- Carries the barrels of four control syringes, side by side, on the base of a hand-worked school model.
- Datum: middle of the wall's foot, on the base's top face.
- Barrels: 14 mm outside, square to the wall, axes 11.5 mm up at x = ±11 and ±33. They slide in from behind, hose first.
- Their flanges sit 20 mm behind the wall and are held by other pieces, which take the 20 N thumb push. The wall takes only the sideways load of a thumb that strays.
- Below: a 3 mm base, 105 mm wide, open to screws from underneath.
- Above: a 3 mm lid with its underside 23 mm up.
- Two end plates, 3 mm thick and 23 mm high, cross the wall's plane at x = ±47.5.
- Put together by children without glue. 20,000 a year.

Four round holes in a flat strip do the job, so this is 3 mm plywood cut by laser, 105 mm long and 23 mm high. The holes are 14.2 mm, which guides a barrel without gripping it. They leave 4.4 mm of wood above and below and 7.8 mm between neighbours.

The end plates cross the wall, so both are halved: slots 11.5 mm deep open downwards here and drop over the ends. Their mouths have lead-ins to help a child find them.

Two tabs at x = ±30 go into the base and two at ±33 into the lid. Screws from below bite into 1.4 mm slits in the bottom edge, 4.5 mm deep. I put the slits at ±40, beyond the tabs, where more than 2 mm of wood remains between slit and barrel hole.

The part in CadQuery (millimetres):

```python
"""Rack wall, drawn lying flat: X runs along it and Y up from the middle of its foot; Z runs through the sheet, from the rear face to the front."""

import cadquery as cq

T = 3.0
PRESS = 0.08  # every fixed slot is this much shorter and narrower than its tab; the length grips in any sheet, and T is set to each batch by a test comb
SLOT = T - PRESS
TAB = 10
TAB_LEAD_IN = 0.5  # at the corners of each tab and the mouth of each halving
BASE_SCREW_L = 7
SLIT_W, SLIT_SPARE = 1.4, 0.5  # a screw bites into a slit in the edge of a plate
BARREL_D = 14
BARREL_HOLE = BARREL_D + 0.2
BASE_W = 105
RACK_H = 23
RACK_PITCH = 22
RACK_END_X = 47.5
RACK_FOOT_TAB_X, RACK_FOOT_SCREW_X = 30, 40  # the slits lie a little further out, to leave wood under the barrels
CONTROL_X = [RACK_PITCH * (k - 1.5) for k in range(4)]
BOTH = (-1, 1)


def tabs(places, length=TAB, reach=T):
    """Tabs with a lead-in at each corner, which reach so far to both sides of their place."""
    return (
        cq.Workplane("XY")
        .pushPoints(places)
        .rect(length, 2 * reach)
        .extrude(T)
        .edges("|Z")
        .chamfer(TAB_LEAD_IN)
    )


def halvings(body, mouths, depth):
    """Open slots with a lead-in, given by the point where they open in the edge."""
    return (
        body.pushPoints(mouths)
        .rect(SLOT, 2 * depth)
        .cutThruAll()
        .pushPoints(mouths)
        .polygon(4, SLOT + 2 * TAB_LEAD_IN)
        .cutThruAll()
    )


def slits(body, places, screw_length):
    """Screw slits, given by the point where they open in the edge."""
    return body.pushPoints(places).rect(SLIT_W, 2 * (screw_length - T + SLIT_SPARE)).cutThruAll()


wall = (
    cq.Workplane("XY")
    .box(BASE_W, RACK_H, T, centered=(True, False, False))
    .union(tabs([(s * RACK_FOOT_TAB_X, 0) for s in BOTH]))
    .union(tabs([(s * CONTROL_X[-1], RACK_H) for s in BOTH]))
    .pushPoints([(x, RACK_H / 2) for x in CONTROL_X])
    .circle(BARREL_HOLE / 2)
    .cutThruAll()
)
wall = halvings(wall, [(s * RACK_END_X, 0) for s in BOTH], RACK_H / 2)
wall = slits(wall, [(s * RACK_FOOT_SCREW_X, 0) for s in BOTH], BASE_SCREW_L)

result = wall
```
